Grippers bolt to this last part of a robot arm. The datum is the tool face; depths go inward.

1. Tools centre on an 80 mm rim, 6 mm proud of the arm. They use four M6 screws, 8 mm deep, on a 63 mm circle at 45°, and a 6 mm pin, 6 mm deep, at radius 34, 90°.
2. The arm's hub has an 80.04 mm bore from 6 to 10 mm depth, with a 54 mm pocket in its floor. It offers eight M5 threads on a 66 mm circle from 22.5°, and a 4 mm dowel at radius 34, 180°, scattering by 0.1 mm.
3. A grommet leads cables out: neck 15 mm, collar 19 × 2.5 mm, to be squeezed to 2 mm. Its clamp plate, 33.4 × 1.52 mm, has three M3 screws on a 26 mm circle from 30°, with 1.65 mm heads below the face.
4. 200 N m peak torque; frequent tool changes; splash.
5. 500 a year.

Tools come and go, so rim and threads must resist wear: C45, nickel-plated. It is a turned disc, 80 mm across and 10 mm thick, with its rim and recesses on one axis.

The rim centres it in the hub. The dowel only sets the turn, so it stands in a radial slot, 4.04 by 5.04 mm, which absorbs the scatter. Eight M5 screws, their heads sunk 5.5 mm, carry the torque by friction: 8 × 8 kN × 0.15 × 0.033 m = 317 N m.

A groove 0.78 mm deep in the part of the rim inside the hub takes a 1 mm O-ring, squeezed by a fifth. It seals only the rim: the M6 threads, the M5 holes and the dowel's slot run through the disc and let splash in behind it. So the disc's back is bedded on the hub in anaerobic flange sealant, and the M5 and M3 screws go in with thread locker.

In the middle, a 34 mm pocket 4.5 mm deep sinks the clamp plate and its heads. Below it, a 20.4 mm seat 2 mm deep sets the grommet's squeeze, over a 15 mm hole. The M3 threads have 3.5 mm of steel. The M6 threads run through the full 10 mm.

CAD program (FreeCAD, mm):

```python
"""Tool flange. The tool face is at z = 81 and Z points out of the arm, so a depth of d lies at z = 81 - d."""

import math
import FreeCAD as App
import Part
from FreeCAD import Vector

TOOL_FACE = 200
CLEARANCE = {2.5: 2.7, 3: 3.4, 4: 4.5, 5: 5.5, 6: 6.6, 8: 9, 10: 11}
HEAD = {2.5: 4.5, 3: 5.5, 4: 7, 5: 8.5, 6: 10, 8: 13, 10: 16}
SLIP = 0.04
LEAD_IN = 0.5
DOWEL_FLOAT = 1  # a dowel that only sets a piece's turn stands in a radial slot, this much longer than wide


def around(radius, count, start=None):
    """Even places on a circle; they straddle the X axis unless a first angle is given."""
    start = 180 / count if start is None else start
    return [polar(radius, start + 360 * k / count) for k in range(count)]


def polar(radius, angle):
    return radius * math.cos(math.radians(angle)), radius * math.sin(math.radians(angle))


class Bolts:
    """A circle of screws."""

    def __init__(self, circle, count, size, start=None):
        self.size = size
        self.places = around(circle / 2, count, start)


DOWEL = 4
TOOL_Z = TOOL_FACE - 119
TOOL_DIAMETER = 80
TOOL_THICKNESS = 10
TOOL_BOLTS, TOOL_DOWEL = Bolts(63, 4, 6), ((0, 34), 6, 6)  # place, diameter, depth. The threads run through
TOOL_KEEP, TOOL_CLOCK = Bolts(66, 8, 5), polar(34, 180)  # at 8 kN each they hold 320 N m by friction
HUB_POCKET = 54
OUTLET, OUTLET_HOLE, OUTLET_DEPTH, OUTLET_BOLTS = 34, 15, 4.5, Bolts(26, 3, 3, 30)
TOOL_GROOVE = (1.4, 2.7, 0.78)
GROMMET_SEAT = (20.4, 2)


def chamfered(points):
    """An outline whose corners (a, b, c) are broken by c."""
    out = []
    for k, (a, b, *size) in enumerate(points):
        if not size:
            out.append((a, b))
            continue
        for other in (points[k - 1], points[(k + 1) % len(points)]):
            length = math.dist((a, b), other[:2])
            out.append((a + (other[0] - a) * size[0] / length, b + (other[1] - b) * size[0] / length))
    return out


def turned(points):
    """The solid of an outline of (radius, z) about Z."""
    outline = [Vector(r, 0, z) for r, z in chamfered(points)]
    face = Part.Face(Part.makePolygon(outline + outline[:1]))
    return face.revolve(Vector(0, 0, 0), Vector(0, 0, 1), 360)


def disc(diameter, z0, z1, at=(0, 0)):
    return Part.makeCylinder(diameter / 2, z1 - z0, Vector(*at, z0))


def sleeve(bore, outside, z0, z1):
    return disc(outside, z0, z1).cut(disc(bore, z0, z1))


def holes(places, diameter, z0, z1):
    return [disc(diameter, z0, z1, at) for at in places]


def dowel_slot(dowel, z0, z1, at):
    """Its flanks hold the dowel round the axis, and leave it free along the radius."""
    half, r = DOWEL_FLOAT / 2, (dowel + SLIP) / 2
    a, b, c, d = Vector(-half, -r, 0), Vector(half, -r, 0), Vector(half, r, 0), Vector(-half, r, 0)
    slot = Part.Wire([
        Part.LineSegment(a, b).toShape(),
        Part.Arc(b, Vector(half + r, 0, 0), c).toShape(),
        Part.LineSegment(c, d).toShape(),
        Part.Arc(d, Vector(-half - r, 0, 0), a).toShape(),
    ])
    solid = Part.Face(slot).extrude(Vector(0, 0, z1 - z0))
    angle = math.degrees(math.atan2(at[1], at[0]))
    solid.Placement = App.Placement(Vector(*at, z0), App.Rotation(Vector(0, 0, 1), angle))
    return solid


def tool_flange_outlines():
    back, ledge = TOOL_Z - TOOL_THICKNESS, TOOL_Z - OUTLET_DEPTH - GROMMET_SEAT[1]
    return ([(TOOL_DIAMETER / 2, back, LEAD_IN), (TOOL_DIAMETER / 2, TOOL_Z, LEAD_IN)],
            [(HUB_POCKET / 2, back), (HUB_POCKET / 2, back + 2), (OUTLET_HOLE / 2, back + 2, 0.3), (OUTLET_HOLE / 2, ledge), (GROMMET_SEAT[0] / 2, ledge),
             (GROMMET_SEAT[0] / 2, TOOL_Z - OUTLET_DEPTH, 0.3), (OUTLET / 2, TOOL_Z - OUTLET_DEPTH), (OUTLET / 2, TOOL_Z, LEAD_IN)])


back = TOOL_Z - TOOL_THICKNESS
outside, inside = tool_flange_outlines()
flange = turned(outside + inside[::-1])
flange = flange.cut(sleeve(TOOL_DIAMETER - 2 * TOOL_GROOVE[2], TOOL_DIAMETER + 1, back + TOOL_GROOVE[0], back + TOOL_GROOVE[1]))
flange = flange.cut(holes(TOOL_BOLTS.places, TOOL_BOLTS.size, back, TOOL_Z) + [disc(TOOL_DOWEL[1], TOOL_Z - TOOL_DOWEL[2], TOOL_Z, TOOL_DOWEL[0])])
flange = flange.cut(holes(TOOL_KEEP.places, HEAD[TOOL_KEEP.size] + 1, TOOL_Z - TOOL_KEEP.size - 0.5, TOOL_Z))
flange = flange.cut(holes(TOOL_KEEP.places, CLEARANCE[TOOL_KEEP.size], back, TOOL_Z) + [dowel_slot(DOWEL, back, TOOL_Z, TOOL_CLOCK)])
flange = flange.cut(holes(OUTLET_BOLTS.places, OUTLET_BOLTS.size, back, TOOL_Z))

result = flange.removeSplitter()
Part.show(result)
```
